The left fin of a drone's tail rises at 50° from a socket on the boom to the tail's flat top; 40 a year are to be made. Its foot is the datum: chord there is 166 mm, and 250 mm further up it is 121 mm, with the leading edge 76 mm further aft. The aerofoil is symmetrical and 11% thick. A control flap turns ±25° about a line at 68% of the chord, with a round nose of 6.5 mm radius at the foot and 4.9 mm at the head. A spar of 6 x 4 mm carbon tube runs parallel to that line, 14.5 mm ahead of it. The socket has a 4 mm peg 83 mm ahead of the line; the top has a matching hole 60 mm ahead. The servo's lead comes up through an 8 mm hole in the socket, 37 mm ahead of the line along the chord. The servo, 35 x 30 x 10 mm, has its shaft 55 mm up the line and 45 mm ahead. Side load is about 9 N at 20 m/s.

Nine newtons at mid-height bend the foot with 1.1 N m. The 6 mm spar could take that alone at about 65 MPa, so the fin itself can be a thin shell. Sintered PA12 forms it together with the servo's pocket.

Skin is 0.9 mm, with 1.5 mm end ribs for bonding and two 1 mm ribs above the servo. The rear edge is a hollow curve, 0.8 mm clear of the flap's nose.

The servo takes 10 of the 15 to 18 mm that the fin is thick there. Its walled pocket still stands up to 1.7 mm proud of the skin on one side, so that a flat cover can close it over the curve; that costs a little drag but keeps the cover a plain plate. Lug and cover screws cut their own threads in printed bosses.

The spar bore is 6.3 mm for glue. A peg hole at the foot and a peg at the head stop the fin from turning round the spar while it cures. An 8 mm hole at the foot brings in the servo lead.

The part in build123d (millimetres):

```python
"""Fin left, built as the right one and mirrored at the end.

In the result x runs down the fin, from its head at -274 to its foot at -24; y runs aft, with the foot's leading edge at 1369.
"""

from functools import cache
from math import copysign, sqrt
from build123d import *

SKIN = 0.9
RIB = 1.0
END_RIB = 1.5
BOND, SLIDE = 0.3, 0.4  # play on the diameter of bonded and of sliding printed fits
TRAILING_EDGE = 1.0
HINGE_D = 3
HINGE_REACH = 9
COVE_GAP = 0.8
HORN_BUSH = (2.05, 3)
SERVO, SERVO_Y, SERVO_LUGS = (35, 30, 10), -45, [(-26, -26), (-26, 12)]  # lugs from the shaft
ARM = 17
ARM_THICK = 2.4
BAY = (56, 52)
BAY_AT = (-19, -7)
BAY_RIM = -9.3
COVER_HOLES = [(-42.5, -27), (4.5, -27)]
RUDDER_HORN = 55
RUDDER_PIN = -32
FIN_LONG = 290
FIN_NOSE = (1362, 1450)
FIN_TAIL = (1532, 1568)
FIN_THICK = 0.11
FIN_FOOT = 24
FIN_HEAD = 274
RUDDER_AT = 0.68
TAIL_SPAR_D = 6
FIN_SPAR_Y = -14.5
TAIL_LEAD_Y = 1445
PILOT = {2.2: 1.7, 2.9: 2.3}
CUT = Mode.SUBTRACT
X = Vector(1, 0, 0)
Z = Vector(0, 0, 1)
ON_BASE = (Align.CENTER, Align.CENTER, Align.MIN)
WIDE = (-2000, 2000)


def block(x, y, z, mode=Mode.ADD, at=Location()):
    """A box between two x, two y and two z."""
    with Locations(at * Pos(min(x), min(y), min(z))):
        Box(abs(x[1] - x[0]), abs(y[1] - y[0]), abs(z[1] - z[0]), align=Align.MIN, mode=mode)


def rounds(starts, way, d, length, mode=Mode.ADD, at=Location()):
    """Pins, bosses or holes, one from each start."""
    with Locations(*[at * Plane(tuple(start), z_dir=way).location for start in starts]):
        Cylinder(d / 2, length, align=ON_BASE, mode=mode)


def about(middle, size):
    return middle - size / 2, middle + size / 2


def between(ends, share):
    return ends[0] + (ends[1] - ends[0]) * share


def facing(point, way):
    return Plane(tuple(point), z_dir=way).location


def foil(points, steps, inset, heel=None):
    """A closed section from points that run from the upper trailing edge round the nose, then straight to heel; inset gives the room inside."""
    if inset:
        line = Edge.make_spline(points, parameters=steps)
        points = [p + X.cross(line.tangent_at(p)) * inset for p in points]
        keep = slice(1, None if heel else -1)
        points, steps = points[keep], steps[keep]
        heel = heel and Vector(heel.X, points[0].Y, points[-1].Z)
    rim = [points[-1], heel, points[0]] if heel else [points[-1], points[0]]
    return Wire([Edge.make_spline(points, parameters=steps), *map(Edge.make_line, rim, rim[1:])])


def fin_nose(s):
    return between(FIN_NOSE, s / FIN_LONG)


def fin_chord(s):
    return between(FIN_TAIL, s / FIN_LONG) - fin_nose(s)


def fin_half(s, at):
    """Half thickness of the NACA 0011 section at a share of the chord."""
    shape = 0.2969 * sqrt(at) - 0.126 * at - 0.3516 * at ** 2 + 0.2843 * at ** 3 - 0.1036 * at ** 4
    return 5 * FIN_THICK * fin_chord(s) * shape + TRAILING_EDGE / 2 * at


def fin_section(s, inset=0.0):
    roots = [0.08, 0.18, 0.3, 0.45, 0.6, 0.75, 0.87, 0.965, 1]
    steps = [-r for r in reversed(roots)] + [0] + roots
    return foil([Vector(s, fin_nose(s) + fin_chord(s) * r * r, -copysign(fin_half(s, r * r), r)) for r in steps], steps, inset)


def fin_body(s0, s1, inset=0.0):
    return Solid.make_loft([fin_section(s0, inset), fin_section(s1, inset)], ruled=True)


class Hinge:
    """A hinge line, the half thicknesses of the section at its ends, where on it the horn stands and the pin begins, and the pin's end play."""

    def __init__(self, start, end, halves, lips, horn, first, play=0):
        way = (end - start).normalized()
        self.place = Plane(start, x_dir=way, z_dir=Z - way * way.Z).location
        self.length, self.halves, self.lips, self.first, self.play = (end - start).length, halves, lips, first, play
        self.horn = self.place * Pos(horn, 0, 0)
        self.servo = self.horn * Pos(0, SERVO_Y, 0)

    def zone(self, grow=0.0, cove=False):
        """The round nose and all behind it; a cove has lips that end short of the hinge."""
        upper, lower = self.lips if cove else (0, 0)
        ends = (-20, self.length + 20)
        with BuildPart() as zone:
            with Locations(Plane.YZ.offset(ends[0])):
                Cone(*[between(self.halves, x / self.length) + 0.3 + grow for x in ends], ends[1] - ends[0], align=ON_BASE)
            block(ends, (-upper, 100), (0, 30))
            block(ends, (-lower, 100), (-30, 0))
        return zone.part.moved(self.place)

    def bore(self):
        """Clear of the pin, which bears only in its bushes."""
        rounds([(self.first, 0, 0)], X, HINGE_D + SLIDE, self.length + HINGE_REACH + self.play - self.first, CUT, self.place)

    def bush(self, along, way):
        """Place of a bush whose mouth lies at along; z points into its seat."""
        return self.place * facing((along, 0, 0), X * way)

    def pin_place(self):
        return self.place * facing((self.first + SLIDE / 2, 0, 0), X)


RUDDER = Hinge(*[Vector(s, fin_nose(s) + RUDDER_AT * fin_chord(s), 0) for s in (FIN_FOOT, FIN_HEAD)],
               [fin_half(s, RUDDER_AT) for s in (FIN_FOOT, FIN_HEAD)], (4.6, 4.6), RUDDER_HORN, RUDDER_PIN)


def bay_block(hinge, top):
    with BuildPart() as bay:
        with BuildSketch(Plane(hinge.servo * Pos(*BAY_AT, BAY_RIM))):
            RectangleRounded(*BAY, 4)
        extrude(amount=top - BAY_RIM)
    return bay.part


def servo_bay(hinge):
    """The walled pocket of a servo, with bosses for its lugs and cover and a way for its lead."""
    floor = SERVO[2] / 2 + 0.1
    with BuildPart() as pocket:
        with BuildSketch(Plane(hinge.servo * Pos(0, 0, floor))):
            with Locations(BAY_AT):
                RectangleRounded(BAY[0] - 2.4, BAY[1] - 2.4, 2.8)
            with Locations(*[(x + copysign(2, x - BAY_AT[0]), y - 2) for x, y in COVER_HOLES]):
                RectangleRounded(10, 10, 3, mode=CUT)
        extrude(amount=BAY_RIM - floor - 1)
        rounds([(x, y, 1) for x, y in SERVO_LUGS], Z, 6, floor, CUT, hinge.servo)
        rounds([(x, y, 0) for x, y in SERVO_LUGS], Z, PILOT[2.2], 6, at=hinge.servo)
        rounds([(x, y, BAY_RIM - 1) for x, y in COVER_HOLES], Z, PILOT[2.2], 8, at=hinge.servo)
        block(about(BAY_AT[0] - BAY[0] / 2, 7), about(BAY_AT[1] + 5, 18), about(0, 8), at=hinge.servo)
    add(bay_block(hinge, -4))
    add(pocket.part, mode=CUT)


def horn(hinge):
    with BuildSketch(Plane(hinge.horn * Plane.YZ.location)) as outline:
        Polygon((2.5, -5.5), (-2.4, 1.8 - ARM), (2.2, -2 - ARM), (24, -3.8), align=None)
        with Locations((0, -ARM)):
            Circle(3)
            Circle(HORN_BUSH[1] / 2 + 0.1, mode=CUT)
    return Solid.extrude(outline.sketch.face().moved(Pos(Plane(hinge.horn).x_dir * -ARM_THICK / 2)), Plane(hinge.horn).x_dir * ARM_THICK)


FIN_SPAR = (-15, RUDDER.length + 10)  # its ends along the hinge


def fin_spar_bore():
    rounds([(FIN_SPAR[0], FIN_SPAR_Y, 0)], X, TAIL_SPAR_D + BOND, FIN_SPAR[1] - FIN_SPAR[0], CUT, RUDDER.place)


def fin_peg(s, female):
    """Clocks the fin against its socket and against the top."""
    start = RUDDER.place * Pos((s - FIN_FOOT) * RUDDER.length / (FIN_HEAD - FIN_FOOT), 0, 0)
    reach = 0.5 * fin_chord(s)
    along = -reach * (RUDDER.place.x_axis.direction.Y / RUDDER.place.x_axis.direction.X)
    rounds([(along - 1, -reach, 0)], X, 4 + BOND * female, 7 if female else 6, CUT if female else Mode.ADD, start)


@cache
def make_fin_right():
    with BuildPart() as room:
        add(fin_body(FIN_FOOT + END_RIB, FIN_HEAD - END_RIB, SKIN))
        add(RUDDER.zone(COVE_GAP + SKIN, cove=True), mode=CUT)
        add(bay_block(RUDDER, 15), mode=CUT)
        for s in (150, 212):
            block(about(s, RIB), WIDE, WIDE, CUT)
    with BuildPart() as fin:
        add(fin_body(FIN_FOOT, FIN_HEAD))
        add(RUDDER.zone(COVE_GAP, cove=True), mode=CUT)
        add(room.part, mode=CUT)
        servo_bay(RUDDER)
        fin_spar_bore()
        rounds([(FIN_FOOT - 1, TAIL_LEAD_Y, 0)], X, 8, 6, CUT)
        rounds([(100, -38, 0)], X, 7, RUDDER.length - 90, CUT, RUDDER.place)  # powder escape
        fin_peg(FIN_FOOT, female=True)
        fin_peg(FIN_HEAD, female=False)
    return fin.part


def way(place, axis=Z):
    return list((place * Pos(axis)).position - place.position)


part = make_fin_right()
plane = Plane.YZ

with BuildPart() as piece:
    add(part)
    mirror(about=plane, mode=Mode.REPLACE)

result = piece.part
```
